The rubber valve of a pool cleaner is slipped over a rigid pipe, and the joint must not pull apart when the valve snaps shut.

Distances are from the rubber's open end.
- The rubber has an outside groove from 3.5 to 8 mm, 32.6 mm across its floor. Its shoulders are 34 mm across.
- The pipe inside is 27.6 mm across. It has a 28.6 mm bead at 11 to 12 mm.
- Allow for a pull of 17 N on the joint: 35 kPa over a 25 mm bore.
- The piece is fitted by hand before the pipe goes in. Owners may refit it when they change the valve.
- All of this has to pass through a 48 mm bore.
- Chlorinated water, 30,000 a year.

The rubber could stretch over the bead unless something keeps it from growing. A closed, stiff ring does that. A split clip would be easier to fit, but it opens under the same load.

I mould it in PP, which stands steady stress in chlorinated water. The bore is 31.8 mm, so it squeezes the rubber by 0.4 mm all round. Between ring and pipe the rubber is 2.5 mm thick when free, and it would have to squeeze into 1.6 mm to let the bead pass. That is what locks the joint.

The ring is 4.5 mm wide and fills the groove. Its outside is 35.6 mm, so the section is 1.9 mm thick and stays well inside the 48 mm bore. Both edges of its bore are bevelled, so either way round it slips over the empty, soft end and doesn't cut it. A slight taper outside frees it from a plain two-part tool.

The model, in CadQuery:

```python
"""Retaining ring. Lies in the rubber valve's outside groove, between the pipe's bead and the rubber's open end.
z = 0 is the ring's face 8 mm from that end, and z runs toward the end."""

import cadquery as cq

KEEPER_R = 16.3
KEEPER_W = 4.5
KEEPER_T = 1.5
KEEPER_SQUEEZE = 0.4

bore, out = KEEPER_R - KEEPER_SQUEEZE, KEEPER_R + KEEPER_T

result = (
    cq.Workplane("XZ")
    .polyline([
        (bore + 0.4, 0),
        (out, 0),
        (out - 0.1, KEEPER_W),
        (bore + 0.4, KEEPER_W),
        (bore + 0.05, KEEPER_W - 0.5),
        (bore, 0.5),
    ])
    .close()
    .revolve(360, (0, 0, 0), (0, 1, 0))
)
```
